Locking pliers for damp workshops need 200,000 fixed handles a year; measure from the moving jaw's pivot, x rearward and y away from the other handle. The 6 mm moving jaw turns there on a rivet (5.5 mm shank, 4.5 mm tail), the fixed jaw's 6.16 mm tang must be held rigidly between x = -15 and 3, up to y = 10.5, and a spring pulls 18 N from (38.3, 4.1) towards (-0.2, -12.2). A 3 mm link enters from below; its round end, 8.4 mm across with a 4 mm peg standing 1.4 mm off one face, slides along y = 0 from x = 45 to 73 without dropping out, pushed by an M6 × 1 screw whose knob comes forward to x = 87, and at worst it presses 6.5 kN rearward and 2.6 kN upward while the pivot pulls 8.0 kN forward and down.

Two walls must hold a rivet, a tang and a sliding link, so I press a channel from 2 mm 16MnCr5 and harden it after the tang is brazed in. Bare, this steel would rust in a damp workshop, so the handle is nickel-plated after hardening. It is 6.2 mm wide inside: 0.1 mm a side for the jaw to turn and 0.02 mm for copper round the tang. Dimples 0.6 mm deep locate the tang.

Towards the rear the edges close in and leave a 3.3 mm slot. The link passes through it, but the peg reaches 2.9 mm from the middle plane and can't.

The end is necked to a collar 9.4 mm across and 6.8 mm long, tapped M6. The screw's push stretches it at 6,500 / 41 = 160 MPa. The collar ends at x = 85.3, clear of the knob.

A 2 mm wide tab is pushed in from the back at 45 degrees. It leans rearward, so the spring's pull draws the hook towards its root. The rivet holes are 5.65 and 4.65 mm.

CAD program (CadQuery, mm):

```python
"""Fixed handle."""

import cadquery as cq

THREAD = 6
KNOB_X = 91
JAW_RIVET = (5.5, 4.5)
PIN_PLAY = 0.15
PLATE = 6
SHEET = 2
OPEN = 22
SIDE_PLAY = 0.1
FORK_HALF = PLATE / 2 + SIDE_PLAY + SHEET
TUBE_HALF_H, BACK_R = 6.5, 4.6
NECK_FROM, NECK_X, NECK_R = 71.5, 75, 10
COLLAR_FROM, COLLAR_TO, COLLAR_D, COLLAR_FLATS = 78.5, 85.3, 9.4, 9.1  # drawn without the brazed seam in its underside
DIMPLE_AT, DIMPLE_R, DIMPLE_DEPTH = (-11.4, 1.4), 3, 0.6
TAB_ROOT, TAB_L = (34.5, 6.9), 6.5  # lanced with the dimples instead of in the flat
TAB_W, TAB_ANGLE, SLOT_W, SLOT_TO, COLLAR_BORE = 2, 45, 3.3, 75, 4.9
LIPS_FROM = 46  # they run on inside the walls to 43.5, under the furthest reach of the link's peg
FIXED_BACK = [(-20, 12.5, 0), (-6, 12.4, 80), (9, 10.6, 60), (22, 7.3, 40), (48, TUBE_HALF_H, 200), (90, TUBE_HALF_H, 0)]
FIXED_FORM = [*FIXED_BACK, (90, -TUBE_HALF_H, 0), (LIPS_FROM, -TUBE_HALF_H, 1), (LIPS_FROM - 9, -OPEN, 0), (-20, -OPEN, 0)]
FIXED_SIDE = [(-8.5, 14, 0), (-15.8, 11.9, 0), (-14.5, -0.8, 12), (-8.6, -9.7, 8), (7.5, -7.8, 0), (38, -4.5, 80), (47.3, -5, 3), (54, -7, 0),
              (COLLAR_TO, -7, 0), (COLLAR_TO, 14, 0)]


def profile(corners):
    wire = cq.Wire.makePolygon([cq.Vector(x, y, 0) for x, y, _ in corners], close=True)
    for x, y, radius in corners:
        if radius:
            corner = min(wire.Vertices(), key=lambda v: (v.Center() - cq.Vector(x, y, 0)).Length)
            wire = wire.fillet2D(radius, [corner])
    return cq.Workplane("XY", obj=wire).toPending()


def channel(form, half, radius, wall):
    """The solid within a channel's outer face, or with a wall, within its inner face."""
    outline = profile(form)
    if wall:
        outline = outline.offset2D(-wall, "intersection")
    return (
        outline.extrude(half - wall, both=True)
        .faces("|Z")
        .edges()
        .filter(lambda edge: abs(edge.tangentAt(0.5).x) > 0.1 and abs(edge.Center().y) < OPEN - 2 * SHEET)
        .fillet(radius - wall)
    )


def fixed_form(wall=0):
    """The fixed handle's channel, closed to a tube at the rear and necked to the collar."""
    tube, collar, shift = TUBE_HALF_H + 0.1 - wall, (COLLAR_BORE if wall else COLLAR_D) / 2, wall / 4
    neck = profile([(NECK_FROM, tube, 0), (NECK_X - shift, tube, NECK_R - wall), (COLLAR_FROM - shift, collar, 1 + wall), (KNOB_X, collar, 0),
                    (KNOB_X, OPEN, 0), (NECK_FROM, OPEN, 0)]).revolve(360, (0, 0, 0), (1, 0, 0))
    flats = (
        cq.Workplane("XY")
        .pushPoints([(COLLAR_FROM, 0, side * (COLLAR_FLATS + SHEET) / 2) for side in (1, -1)])
        .box(OPEN, OPEN, SHEET, centered=(False, True, True))
    )
    return channel(FIXED_FORM, FORK_HALF, BACK_R, wall).cut(neck).cut(flats)


def link_slot():
    return cq.Workplane("XY", origin=(SLOT_TO / 2, -TUBE_HALF_H, 0)).box(SLOT_TO, TUBE_HALF_H, SLOT_W)


def rivet_holes(pin, side):
    """The holes in a channel's two walls: the shank's on that side, the tail's on the other."""
    shank, tail = [
        cq.Workplane("XY").circle((size + PIN_PLAY) / 2).extrude(way * OPEN)
        for size, way in zip(pin, (side, -side))
    ]
    return shank.union(tail)


def fixed_channel():
    """The fixed handle before its tab and dimples are pushed in."""
    bore = (
        cq.Workplane("YZ", origin=(NECK_FROM, 0, 0))
        .circle(THREAD / 2)  # tapped M6 x 1
        .extrude(COLLAR_TO - NECK_FROM)
    )
    return (
        fixed_form()
        .cut(fixed_form(SHEET))
        .intersect(profile(FIXED_SIDE).extrude(OPEN, both=True))
        .cut(link_slot())
        .cut(bore)
        .cut(rivet_holes(JAW_RIVET, 1))
    )


window = cq.Workplane("XY", origin=(*TAB_ROOT, 0)).box(TAB_L, 3 * SHEET, TAB_W, centered=(False, True, True))
tab = (
    cq.Workplane("XY")
    .box(TAB_L, SHEET, TAB_W, centered=(False, False, True))
    .translate((0, -SHEET, 0))
    .rotate((0, 0, 0), (0, 0, 1), -TAB_ANGLE)
    .translate((*TAB_ROOT, 0))
)
handle = fixed_channel().cut(window).union(tab)

for side in (-1, 1):  # each wall is dimpled into the jaw's tang
    centre = FORK_HALF + DIMPLE_R - DIMPLE_DEPTH
    bump = cq.Workplane("XY", origin=(*DIMPLE_AT, side * (centre - SHEET))).sphere(DIMPLE_R, direct=(0, 0, -side), angle1=45)
    dent = cq.Workplane("XY", origin=(*DIMPLE_AT, side * centre)).sphere(DIMPLE_R)
    handle = handle.union(bump).cut(dent)

result = handle
```
